Design the wall of a glue tank that works at 7 bar and is tested at 11 bar. It stands on a cart's steel plate, and heights are from there. A turned steel floor is pushed in from below: 148.8 mm across from 34 to 46 mm, then 146.2 mm across up to 70 mm. It will be welded in, and pressure pushes it down. On the floor stands a cartridge 128 mm across and 220 mm long, and above that another 53 mm is needed for a pusher. The lid seals on the upper rim with an O-ring in a groove from 149 to 157 mm across. Steel hinge parts are welded to the outside at 287 mm: on one side a lug 15 mm wide and 37 mm high, on the other a pair of ears, together 22 mm wide and 26 mm high. Each side pulls up with 6.6 kN, 94 mm from the tank's axis. We need 300 a year.

The lid's groove decides the size. A tube of 159 mm with a 6 mm wall has a rim from 147 to 159 mm across, which leaves 1 mm of land on either side of the groove. Pressure alone asks for far less: 7 bar gives 0.7 x 73.5 / 6 = 9 MPa.

The hinge parts need the 6 mm, though. They pull 14.5 mm outside the wall, so each side bends it with 6600 x 14.5 = 96,000 N mm, on a patch about as large as a circle of 13 mm radius. Reckoned as a flat plate, that gives 6 x 96,000 / (2 x 3.14 x 13 x 6²) = 196 MPa, against a yield of 235 MPa; a 5 mm wall would see 282 MPa. At the test's 11 bar it is 308 MPa, where the skin may yield, but short of the 352 MPa at which the whole thickness does. So the first tank's rim is checked for flatness after its test.

I use seamless S235 tube, so no weld seam crosses the sealing rim. Rolled tube of 159 x 6 mm won't do as it comes: with 1% on its outside and 12.5% on its wall, its bore may be anything from 144 to 150 mm, and the floor and the seal's land need 147 mm. So I start from 168.3 x 14.2 mm, whose bore is about 145 mm at most, and turn it to 159 mm outside and 147 mm inside. It is sawn and faced at both ends to 319 mm: 46 mm under the cartridge, 220 mm for it, and 53 mm above.

The lower 46 mm is bored to 149 mm. The step up there stops the floor at its height without a gauge. The wall still has 5 mm, or 10 MPa. Some 34 mm of tube stays below a 12 mm floor, and makes the corner for a fillet weld that is reached from the foot. A 0.5 mm chamfer leads the floor in.

CAD program (FreeCAD, mm):

```python
"""Tank tube. It stands on the cart; the floor goes up into it against a shoulder, and the tube's foot makes the corner for the floor's fillet weld."""

import FreeCAD as App
import Part
from FreeCAD import Vector

LEAD_IN = 0.5

CART_Z = 72
CART_T = 6
CART_TOP = CART_Z + CART_T
TANK_D, TANK_WALL, TANK_TOP = 159, 6, 397
PACK_Z = 124
REGISTER_D = 149


def turned(profile):
    """A profile of (radius, z) revolved about z."""
    points = [Vector(radius, 0, z) for radius, z in profile]
    face = Part.Face(Part.makePolygon(points + points[:1]))
    return face.revolve(Vector(0, 0, 0), Vector(0, 0, 1), 360)


r, bore, register, shoulder, top = TANK_D / 2, TANK_D / 2 - TANK_WALL, REGISTER_D / 2, PACK_Z - CART_TOP, TANK_TOP - CART_TOP
result = turned([(register + LEAD_IN, 0), (r, 0), (r, top), (bore, top), (bore, shoulder), (register, shoulder), (register, LEAD_IN)])

Part.show(result)
```
